Please design the lid for a wheel sensor's cup, 60 a year. Dimensions are from the wheel's axis and from the plane of the three pads on which the lid rests.

The cup is a round of 48 radius with a neck 30 wide, whose end is 70 from the axis and has 6 mm corners. Where the neck meets the round, the two inner corners have 6 mm fillets too. Its pads are 43 from the axis, at 60, 180 and 300 degrees from the neck, each with a 1.7 pilot for a 2.2 thread-forming screw. Foam below the pads' plane is squeezed by 0.5 mm when the lid is down.

A turning hub flange and its magnet ring, both 66 across, pass through the lid. The magnet reaches from 2 below the pads' plane to 1 above it. A self-adhesive felt ring, 78 outside, 64.6 bore and 2 thick, sits on the lid and wipes the flange. The wheel's back turns 5 above the pads. The sensor must not be disturbed. Dust and splashes come from outside.

Close to the magnet the first question is the material: a steel lid would draw the field away from the sensor. Aluminium does not, and 5052 sheet stands damp floors well.

The opening is 68, which leaves 1 mm round the turning flange and a land 5 mm wide for the felt. At 1.5 thick, with 2 of felt on top, the lid stays 1.5 clear of the wheel. It is also stiff enough to squeeze the foam between three screws.

Its outline follows the cup, so that the foam is covered everywhere. The screw holes are 2.5 for 2.2 screws. With no bends or threads it is a single flat laser cut, tumbled and powder coated.

The model, in OpenSCAD:

```openscad
// Housing lid.

$fn = 192;

MAGNET_D = 66;
HOUSING_R = 48;
NECK_R = 70;
NECK_W = 30;
LID_T = 1.5;
LID_SCREW_R = 43;
LID_SCREW_ANGLES = [60, 180, 300];

corner_r = 6;
eps = 0.01;

module housing_outline() {
    // round the inner corners where the neck meets the housing
    offset(r = -corner_r) offset(delta = corner_r)
        union() {
            circle(HOUSING_R);
            // round the outer corners of the neck
            offset(r = corner_r) offset(delta = -corner_r)
                translate([0, -NECK_W / 2])
                    square([NECK_R, NECK_W]);
        }
}

thick = LID_T;
bore = MAGNET_D + 2;
screw_hole = 2.5;

module cover() {
    difference() {
        linear_extrude(thick) housing_outline();
        translate([0, 0, -eps])
            cylinder(h = thick + 2 * eps, d = bore);
        for (a = LID_SCREW_ANGLES)
            rotate([0, 0, a])
                translate([LID_SCREW_R, 0, -eps])
                    cylinder(h = thick + 2 * eps, d = screw_hole);
    }
}

cover();
```
